- Closes the service opening in the turret of a white cleanroom robot.
- The casting has a flat oval land, 224 × 146 mm outside and 196 × 118 mm inside. The casting's flat face runs on some 5 to 15 mm beyond the land, all round.
- Eight M4 threads lie on the land. From its centre, along the long and the short axis: (±97.0, ±25.3) and (±40.2, ±61.0) mm.
- A 1.5 mm foam gasket covers the land and should end up 1 mm thick, however hard the screws are driven.
- Slight suction inside; no other load.
- Wiped with disinfectant daily, and taken off for service.
- 200 a year.

With only slight suction on it, a flat sheet is enough, and a flat sheet has no corners to clean. It is laser-cut from 1.52 mm 5052 aluminium and painted white like the casting. The outline repeats the land's 224 × 146 mm oval. The casting's flat runs on beyond that, so foam and sheet show as a 2.5 mm step all round, and the daily wipe must follow it.

The gasket decides thickness and holes together. Shoulder screws with a 5 mm shoulder, 2.5 mm long, seat on the casting. The sheet takes 1.5 mm of that and leaves 1 mm for the foam, so overtightening cannot crush it. The eight holes are 5.5 mm, to let the shoulders through with some play for the casting's tolerances. They lie midway across the 14 mm land and keep about 4 mm of metal to the edge.

The model, in FreeCAD:

```python
"""Turret cover."""

from math import cos, radians, sin

import FreeCAD as App
import Part
from FreeCAD import Vector

CLEAR = {2: 2.4, 2.5: 2.9, 3: 3.4, 4: 4.5, 5: 5.5, 6: 6.6, 8: 9, 10: 11, 12: 13.5}
SHOULDER_SCREW = {3: (4, 7, 1.5, 4), 4: (5, 9, 2, 5)}  # low head: shoulder, head, its height, length of thread
COVER_SHEET = 1.52


def polar(r, angle):
    return r * cos(radians(angle)), r * sin(radians(angle))


def circle_of(count, d, start=None):
    """Points on a pitch circle, half a step off the x axis unless a start is given."""
    return [polar(d / 2, (180 / count if start is None else start) + k * 360 / count) for k in range(count)]


def oval_of(count, a, b):
    return [(a * x, b * y) for x, y in circle_of(count, 2)]


def cover_hole(screw):
    return CLEAR[SHOULDER_SCREW[screw][0]]


TURRET_OVAL = (112, 73)
TURRET_LAND = 14
TURRET_SCREWS = oval_of(8, *(a - TURRET_LAND / 2 for a in TURRET_OVAL))


def holes(spots, d, depth):
    return [Part.makeCylinder(d / 2, depth + 2, Vector(x, y, -1)) for x, y in spots]


size = TURRET_OVAL
screws = TURRET_SCREWS
screw = 4
thickness = COVER_SHEET

oval = Part.Ellipse(Vector(0, 0, 0), *size).toShape()
part = Part.Face(Part.Wire([oval])).extrude(Vector(0, 0, thickness))
part = part.cut(holes(screws, cover_hole(screw), thickness))

result = part
Part.show(result)
```
